This socket joins a child's forearm to a prosthetic arm, 100 a year, each to its wearer's size; from the wrist centre, x runs to the fingers, y to the thumb and z to the back of the hand. The limb, an oval of 47 x 57 mm in 3 mm of foam, lies between x −200 and −132 and narrows to 39 x 49 mm; at x −121 the forearm's core offers M4 threads at (y ±10.5, z 8.5) and (±13, −13) and a 12 mm pilot at z 1.5, a 20 mm strap passes at x −172, and three sprung electrodes with M3 studs, each holding a 3 mm wide solder tag, tail forward, between two nuts, sit 35° up from the underside at x −165 and −184 on the thumb's side and −165 opposite. Covers seat on 20 x 8 x 1 mm steel plates at (−146, 0, 35.5), beside two 3.5 mm pegs at y ±6.8, and (−141, 0, −29.6), leaving 44 mm to each side at the strap, and the palm at x 62 may take 150 N from any side.

The load decides the shape. At the end wall 150 N makes 150 x 183 = 27 N m, from any side, so the collar is a closed ring 4.4 mm thick and the end wall is 8 mm. A ring can't tighten, so a 48 x 26 mm window in its top holds two flaps on leaves 8 mm wide and 1.2 mm thick at the waist. The strap turns round two gusseted bridges and presses the flaps on the limb. About 15 mm of unbroken ring is left behind the window.

Flats between two half rounds keep the cuff from turning on the limb. Each electrode stud slides in a 3.4 mm hole. A hexagon pocket 2 mm deep keeps its nut from turning, and its floor is the stop.

Every cuff differs, so it is printed in PA12 powder, without a tool. The nylon also lets the leaves bend. Two posts bring the steel plates out to the covers.

The model, in build123d:

```python
"""Cuff."""

import math
from functools import cache
from build123d import *

PLAY = 0.25  # beside printed faces that move or slip in
BOND = 0.1  # glue line
STEPS = 0.04  # by which the layers stand proud of a slanted printed face
LEAD_IN = 0.3  # at the mouths of bores and pockets
STRIKE, STRIKE_T = (20, 8), 1  # the steel plate that two magnets draw
PEG_L = 3
PEG_PLAY = 0.45
M2, M25, M3, M4 = 2, 2.5, 3, 4
CLEAR = {M2: 2.4, M25: 2.9, M3: 3.4, M4: 4.5}
HEAD = {M2: (4, 1.6), M25: (5, 2.1), M3: (5.6, 2.4), M4: (8, 3.1)}  # ISO 7045 pan heads
SLEEVE = Pos(-34, 0, 14.5) * Rot(0, -6, 0)
SLEEVE_WALL = 1.5
LOWER_DEPTH = 38
RECESS = Pos(-100, 0, 33.5) * Rot(0, 5, 0)
STRIP_T = 2
BLOCK_X = (-46, 25)
BLOCK_PEG_D, BLOCK_PEGS = 3.5, [Pos(0, -6.8), Pos(0, 6.8)]  # the upper cover's pegs, which enter cuff and core
BAND_FACE = -0.5
BAND_END = 10.5
DOWN = Rot(180, 0, 0)
CORE_X = (-121, BAND_FACE - BAND_END)
CORE_Z = (-18, 19)
CUFF_Z, CUFF_X, CUFF_R, CUFF_FLAT, CUFF_WALL, CUFF_END = 1.5, (-200, -154, CORE_X[0]), (29, 23), 10, 2.4, 8
CUFF_SCREWS = [Pos(CORE_X[0], side * y, z) * Rot(0, -90, 0) for y, z in ((10.5, 8.5), (13, -13)) for side in (-1, 1)]
CUFF_GRIP, CUFF_PILOT_D, CUFF_PILOT_L = 4.7, 12, 2.5
COLLAR_R = 31  # the collar is a closed ring up to the brim, and carries the arm however the wrist is turned
FLAP_WINDOW, FLAP_EASE = (48, 26), 0.8  # round-ended, across the top under the strap; the edges that the strap bends over are rounded
FLAP_ANGLES = (160, 180)  # two flaps, as wide as the strap, lie in it; degrees from the keel
LEAF_W, LEAF_T, LEAF_ROOT, LEAF_WAIST = 8, 1.2, 130, 150  # each hangs on a leaf with a flat back, which is thinnest at its waist; degrees from the keel
LINER_T = 3
SKIN_R = CUFF_R[0] - CUFF_WALL - LINER_T
STRAP_X = -172
STRAP_W = 20
STRAP_T = 1.5
BRIDGE_ANGLES, BRIDGE_L, BRIDGE_T, BRIDGE_PLAY = (66, 86), 26, 2.5, 0.3  # the strap turns round two bridges
GUSSET_END = 115  # where the bridges' posts run out, in degrees from the keel
CUFF_TAPER = math.degrees(math.atan2(CUFF_R[0] - CUFF_R[1], CUFF_X[2] - CUFF_X[1]))
CUFF_AXIS = Pos(0, 0, CUFF_Z) * Rot(0, 90, 0)
STRAP = CUFF_AXIS * Pos(0, 0, STRAP_X)
ELECTRODE_X, ELECTRODE_ANGLE = {1: (-165, -184), -1: (-165,)}, 35  # the pair on the thumb's side, the reference on the other; degrees from the keel
STUD_L = 12
ELECTRODE_SINK = 0.6  # the inner nut draws the dome so far into the foam
STUD_NUT_AF, STUD_NUT_H, STUD_NUT_Z = 5.5, 2.4, 4.8  # ISO 4032 M3; the inner one slides in a hexagon pocket, whose floor is its stop
TAG_WIDE = 3
TAG_FORK, TAG_FORK_X = (3, 1.2, 3.6), 6.5  # two lugs on the wall keep each solder tag's tail from turning with the outer nut
FLANKS = {side: Pos(0, side * CUFF_FLAT / 2, CUFF_Z) * Rot(side * (ELECTRODE_ANGLE - 180), 0, 0) for side in ELECTRODE_X}  # z points out through the wall
ELECTRODES = [FLANKS[side] * Pos(x, 0, SKIN_R + ELECTRODE_SINK) for side, xs in ELECTRODE_X.items() for x in xs]  # on the domes' backs
TAGS = [f * Pos(0, 0, STUD_NUT_Z + STUD_NUT_H) for f in ELECTRODES]
KEEL_T = 3.7
NEST = 1.6
UPPER_SEATS = [RECESS * Pos(x, 0, -STRIP_T) for x in BLOCK_X]
LOWER_SEATS = [SLEEVE * Pos(-111, 0, -LOWER_DEPTH + SLEEVE_WALL + BOND + KEEL_T) * DOWN, Pos(-79, 0, CORE_Z[0] + NEST) * DOWN]
POST, UPPER_POST = (23, 11), (23, 21)
LOW = (Align.CENTER, Align.CENTER, Align.MIN)


def polar(r, angle):
    """A point in a sketch."""
    return tuple(Vector(r, 0).rotate(Axis.Z, angle))[:2]


def sector(radii, angles):
    """Part of a ring about the origin."""
    with BuildSketch() as ring:
        with BuildLine():
            arcs = [CenterArc((0, 0), r, angles[0], angles[1] - angles[0]) for r in radii]
            for end in (0, 1):
                Line(arcs[0] @ end, arcs[1] @ end)
        make_face()
    return ring.sketch


def lead_ins(frames, d):
    """Chamfers the mouths of bores that open toward the frames' z."""
    with Locations(*[f * Pos(0, 0, -2 * LEAD_IN) for f in frames]):
        Cone(d / 2 - LEAD_IN, d / 2 + 2 * LEAD_IN, 3 * LEAD_IN, align=LOW, mode=Mode.SUBTRACT)


def screw_holes(frames, size, grip, reach=40, clear=CLEAR):
    """Clearance holes, counterbored above the grip."""
    with Locations(*frames):
        Cylinder(clear[size] / 2, 2 * grip + 0.2, mode=Mode.SUBTRACT)
        with Locations((0, 0, grip)):
            Cylinder(HEAD[size][0] / 2 + 0.3, reach, align=LOW, mode=Mode.SUBTRACT)


def strike_pockets(seats):
    for seat in seats:
        extrude(seat * pad(STRIKE, BOND), STRIKE_T + STEPS, both=True, mode=Mode.SUBTRACT)


def peg_holes(frames, d, depth, play=PEG_PLAY):
    """Holes below the frames."""
    with Locations(*frames):
        Cylinder((d + play) / 2, 2 * depth, mode=Mode.SUBTRACT)
    lead_ins(frames, d + play)


def pad(size, grow=0.0):
    """A rounded oblong in plan."""
    with BuildSketch() as plan:
        RectangleRounded(size[0] + 2 * grow, size[1] + 2 * grow, 2 + grow)
    return plan.sketch


def oval(*rows):
    """A loft through the cuff's sections (z, radius), with x toward the keel."""
    with BuildPart() as body:
        for z, r in rows:
            with BuildSketch(Plane.XY.offset(z)):
                SlotCenterToCenter(CUFF_FLAT, 2 * r, rotation=90)
        loft(ruled=True)
    return body.part


def half_round(side):
    """The centre of one of the cuff's half rounds."""
    return Pos(0, side * CUFF_FLAT / 2)


def cuff_body(inset=0.0):
    (x0, x1, x2), (r0, r1) = CUFF_X, CUFF_R
    end = CUFF_END if inset > 0 else 0
    return CUFF_AXIS * oval((x0, r0 - inset), (x1, r0 - inset), (x2 - end, r1 - inset + end * math.tan(math.radians(CUFF_TAPER))))


def cuff_collar(grow=0.0):
    """Its extra thickness runs out along the cone."""
    (x0, x1, x2), r = CUFF_X, COLLAR_R + grow
    return CUFF_AXIS * oval((x0, r), (x1, r), (x2, CUFF_R[1] + grow))


@cache
def make_cuff():
    """The socket, printed to each child's limb: a closed collar carries the arm, and the strap draws two flaps onto the limb."""
    x2, bore, under = CUFF_X[2], CUFF_R[0] - CUFF_WALL, COLLAR_R + STRAP_T + BRIDGE_PLAY
    with BuildPart() as cuff:
        add(cuff_collar())
        extrude(UPPER_SEATS[0] * pad(UPPER_POST), -12)
        extrude(LOWER_SEATS[0] * pad(POST), -12)
        add(cuff_body(CUFF_WALL), mode=Mode.SUBTRACT)
        fillet(cuff.faces().sort_by(Axis.X)[0].edges(), 0.5)
        with BuildSketch(Plane(Pos(STRAP_X, 0, CUFF_Z))):
            SlotOverall(*FLAP_WINDOW, rotation=90)
        extrude(amount=2 * COLLAR_R, mode=Mode.SUBTRACT)
        fillet(cuff.edges(Select.NEW), FLAP_EASE)
        for side in (1, -1):
            with BuildPart(mode=Mode.PRIVATE) as flap:
                extrude(sector((bore, COLLAR_R), sorted((side * LEAF_ROOT, side * FLAP_ANGLES[0]))), LEAF_W / 2, both=True)
                split(bisect_by=Plane(Rot(0, 0, side * LEAF_WAIST) * Pos(bore + LEAF_T, 0) * Rot(0, -90, 0)))
                extrude(sector((bore, COLLAR_R), sorted(side * a for a in FLAP_ANGLES)), STRAP_W / 2, both=True)
                fillet(flap.edges().filter_by(Axis.Z).sort_by_distance((0, 0, 0))[-2:], FLAP_EASE)
            with BuildPart(mode=Mode.PRIVATE) as gussets:  # the bridge's posts run out toward the flap
                with BuildSketch():
                    Polygon(*[polar(COLLAR_R - 1, side * BRIDGE_ANGLES[1]), polar(under + BRIDGE_T, side * BRIDGE_ANGLES[1]), polar(COLLAR_R - 0.5, side * GUSSET_END)][::side], align=None)
                extrude(amount=BRIDGE_L / 2, both=True)
                Cylinder(2 * under, STRAP_W + 2 * BRIDGE_PLAY, mode=Mode.SUBTRACT)
            with BuildPart(mode=Mode.PRIVATE) as bridge:
                extrude(sector((COLLAR_R - 0.5, under + BRIDGE_T), sorted(side * a for a in BRIDGE_ANGLES)), BRIDGE_L / 2, both=True)
                Cylinder(under, STRAP_W + 2 * BRIDGE_PLAY, mode=Mode.SUBTRACT)
                add(gussets.part)
                fillet(bridge.edges().filter_by(Axis.Z).sort_by_distance((*polar(under + BRIDGE_T, side * BRIDGE_ANGLES[0]), 0))[0], 0.8)
            add([STRAP * half_round(side) * feature.part for feature in (flap, bridge)])
        with Locations(*ELECTRODES):
            Cylinder(CLEAR[M3] / 2, STUD_L, align=LOW, mode=Mode.SUBTRACT)
        with BuildSketch(*[Plane(f * Pos(0, 0, STUD_NUT_Z)) for f in ELECTRODES]):  # the inner nuts' pockets
            RegularPolygon(STUD_NUT_AF / 2 + PLAY, 6, major_radius=False)
        extrude(amount=2 * STUD_NUT_H, mode=Mode.SUBTRACT)
        with Locations(*[f * Pos(TAG_FORK_X, side * ((TAG_WIDE + TAG_FORK[1]) / 2 + PLAY)) for f in TAGS for side in (1, -1)]):
            Box(*TAG_FORK)
        peg_holes([Pos(x2, 0, CUFF_Z) * Rot(0, 90, 0)], CUFF_PILOT_D, CUFF_PILOT_L + 0.5, 0.3)
        screw_holes(CUFF_SCREWS, M4, CUFF_GRIP, 4)
        strike_pockets([UPPER_SEATS[0], LOWER_SEATS[0]])
        peg_holes([UPPER_SEATS[0] * f for f in BLOCK_PEGS], BLOCK_PEG_D, PEG_L + 0.3)
    return cuff.part


result = make_cuff()
```
